Cables run through the middle of a robot's forearm joint, which is full of grease. A tube has to keep the two apart. It is fixed to the turning forearm and swings ±200° at up to 170°/s.

Datum: the forearm's mounting face. Lengths run back into the joint.
- 0 to 36 mm: a close bore of 60.06 mm in the forearm. Grease must not creep out along it.
- Beyond that: a hollow gear with a 64 mm bore that spins much faster and must not be touched.
- 209 to 217 mm: a rotary lip seal, 60 x 75 x 8, in the fixed housing. The tube enters it blind from the forearm side.
- 225 mm: end of the housing's wall; the tube must reach past it.
- In front of the mounting face, screw heads leave a circle of 102 mm free.
- Four cables pass through, with sockets of 30 x 31 mm section already fitted. A rubber grommet is pushed into the far end afterwards.

One per arm, 300 a year.

The lip seal fixes the outside at 60 mm, which also leaves 2 mm round the fast gear. The sockets need √(30² + 31²) = 43 mm. The bore is 50.8 mm, and the wall is still 4.6 mm. A turned steel tube gives the seal a round surface concentric with the flange.

The flange is 93 mm across and 8 mm thick, inside the ring of screw heads, and takes four M5 screws on a 76 mm circle. Behind it the tube runs 229 mm, 4 mm past the housing's wall.

The seal is met blind, so the last 6 mm taper from 60 to 56 mm and spread the lip without folding it. An O-ring of 2 mm cord stops grease in the forearm's bore. Its groove lies 7 to 10 mm behind the mounting face and is 57 mm at the root. The gap there is 1.53 mm, which squeezes the cord by about 23%.

The part in build123d (millimetres):

```python
"""J4 cable tube. z runs back into the joint from the flange's front face, so the forearm's mounting face lies at z = 8."""

import math
from collections import namedtuple
from build123d import *

DRILL_POINT = 140
LEAD_IN, LEAD_ANGLE = 0.8, 30  # the chamfer of a bore's mouth, a side
PX, NX, PY, NY, PZ, NZ = (Vector(v) for v in ((1, 0, 0), (-1, 0, 0), (0, 1, 0), (0, -1, 0), (0, 0, 1), (0, 0, -1)))
CUT = Mode.SUBTRACT
Metric = namedtuple("Metric", "pitch core clear head key")
METRIC = {3: Metric(0.5, 2.5, 3.4, 5.5, 2.5), 4: Metric(0.7, 3.3, 4.5, 7, 3), 5: Metric(0.8, 4.2, 5.5, 8.5, 4), 6: Metric(1, 5, 6.6, 10, 5),
          8: Metric(1.25, 6.8, 9, 13, 6), 10: Metric(1.5, 8.5, 11, 16, 8), 12: Metric(1.75, 10.2, 13.5, 18, 10), 16: Metric(2, 14, 17.5, 24, 14)}
TUBE4_D = 60
CORD = 2
Seat = namedtuple("Seat", "name at up d high cored boss", defaults=(0, 0))  # a round floor at 'at', open toward 'up'; cored: hollow before; boss: left standing
Flat = namedtuple("Flat", "name at up long wide high corner turn", defaults=(0, 0))  # a faced pad, or with round corners a pocket
Lead = namedtuple("Lead", "name at up d deep boss", defaults=(False,))  # the chamfer at the mouth of a bore so deep, or at the tip of a spigot
Scallops = namedtuple("Scallops", "name at up places d deep")  # cut from the side, so that their roofs lie level with 'at'
Holes = namedtuple("Holes", "name at up d deep tap thread point lead", defaults=(0, 0, DRILL_POINT, 0.5))  # lead: metal above the point named


def across(at, up):
    """The plane at 'at' that looks toward 'up'; its x is the piece's x, or y if it looks along x."""
    return Plane(at, x_dir=PY if abs(up.X) > 0.9 else PX, z_dir=up)


def polar(radius, angle):
    return radius * math.cos(math.radians(angle)), radius * math.sin(math.radians(angle))


def spots(at, up, places):
    return [across(at, up).from_local_coords(p) for p in places]


def circle_of(d, count, start=None):
    return [polar(d / 2, (180 / count if start is None else start) + 360 * k / count) for k in range(count)]


def corners(x, y):
    return [(x, y), (-x, y), (-x, -y), (x, -y)]


def clear(name, at, up, size, deep):
    return Holes(name, at, up, METRIC[size].clear, deep + 1)


def outline(plane, points, round_by=0):
    area = sum(a[0] * b[1] - a[1] * b[0] for a, b in zip(points, [*points[1:], points[0]]))
    with BuildSketch(plane) as shape:
        Polygon(*(points if area > 0 else points[::-1]), align=None)
        if round_by:
            fillet(vertices(), round_by)
    return shape.sketch


def turned(points, mode=Mode.ADD, at=Plane.XY):
    """Revolves an outline of (radius, height) about the plane's z."""
    revolve(outline(Plane(at.origin, x_dir=at.x_dir, z_dir=-at.y_dir), points), Axis(at.origin, at.z_dir), mode=mode)


def hole_shape(holes, lead):
    r, deep = holes.d / 2, holes.deep
    mouth = [(holes.tap[0] / 2, lead), (holes.tap[0] / 2, -holes.thread), (r, -holes.thread)] if holes.tap else [(r, lead)]
    with BuildPart() as hole:
        turned([(0, lead), *mouth, (r, -deep), (0, -deep - r * math.tan(math.radians(90 - holes.point / 2)))])
    return hole.part


def plan_of(flat):
    return Plane(across(flat.at, flat.up).location * Rot(0, 0, flat.turn))


def lead_shape(lead):
    r, way, rise = lead.d / 2, -1 if lead.boss else 1, 1 / math.tan(math.radians(LEAD_ANGLE))
    low, high = -(LEAD_IN + 0.3) * rise, 0.3 * rise
    return lathed([(r - way * 0.3, low), (r + way * (LEAD_IN + 0.3), high), (r - way * 0.3, high)])


def cutters(features):
    shapes = []
    for f in features:
        if isinstance(f, Seat):
            shapes.append(across(f.at, f.up) * lathed(ring(f.boss, f.d, 0, f.high)))
        elif isinstance(f, Flat):
            plan = outline(plan_of(f), corners(f.long / 2, f.wide / 2), f.corner)
            shapes.append(Solid.extrude(plan.face(), f.up * f.high))
        elif isinstance(f, Lead):
            shapes.append(across(f.at, f.up) * lead_shape(f))
        elif isinstance(f, Scallops):
            shapes += [Solid.make_cylinder(f.d / 2, f.deep, across(p, -f.up)) for p in spots(f.at, f.up, f.places)]
        else:
            hole = hole_shape(f, f.lead)
            shapes += [across(p, f.up) * hole for p in f.at]
    return shapes


def machined(blank, features):
    with BuildPart() as piece:
        add(blank)
        for kind in ((Seat, Flat, Scallops), Lead, Holes):
            if shapes := cutters([f for f in features if isinstance(f, kind)]):
                add(shapes, mode=CUT)
    return piece.part


def eased(points, by=0.5):
    """An outline of (radius, height) with its square outside corners chamfered."""
    sense = math.copysign(1, sum(a[0] * b[1] - a[1] * b[0] for a, b in zip(points, [*points[1:], points[0]])))
    out = []
    for before, at, after in zip([points[-1], *points], points, [*points[1:], points[0]]):
        u, v = Vector(at) - Vector(before), Vector(after) - Vector(at)
        if at[0] > 0 and sense * u.normalized().cross(v.normalized()).Z > 0.99 and min(u.length, v.length) > 2.2 * by:
            out += [tuple(p)[:2] for p in (Vector(at) - u.normalized() * by, Vector(at) + v.normalized() * by)]
        else:
            out.append(at)
    return out


def lathed(profile, features=()):
    with BuildPart() as piece:
        turned(profile)
    return machined(piece.part, features) if features else piece.part


def ring(bore, outside, start, end):
    return [(bore / 2, start), (outside / 2, start), (outside / 2, end), (bore / 2, end)]


TUBE4_SCREWS = circle_of(76, 4)
TUBE_FLANGE = 8
TUBE4_BORE = 50.8
TUBE4_LONG = 237
TUBE_GROOVE = (15, 18)  # for the O-ring that keeps the grease from running out along the tube


def cable_tube(d, bore, flange, long):
    """Its far end has the lead-in that the lip seal asks."""
    points = eased([(bore / 2, 0), (flange / 2, 0), (flange / 2, TUBE_FLANGE), (d / 2, TUBE_FLANGE), (d / 2, long - 6), (d / 2 - 2, long), (bore / 2, long)], 0.8)
    neck, root = points.index((d / 2, TUBE_FLANGE)) + 1, d / 2 - 0.75 * CORD
    return [*points[:neck], (d / 2, TUBE_GROOVE[0]), *((root, z) for z in TUBE_GROOVE), (d / 2, TUBE_GROOVE[1]), *points[neck:]]


TUBE4 = cable_tube(TUBE4_D, TUBE4_BORE, 93, TUBE4_LONG)
TUBE4_CUTS = [clear("screws", spots(Vector(), PZ, TUBE4_SCREWS), NZ, 5, TUBE_FLANGE)]
profile = TUBE4
features = TUBE4_CUTS

with BuildPart() as piece:
    turned(profile)

result = machined(piece.part, features) if features else piece.part
```
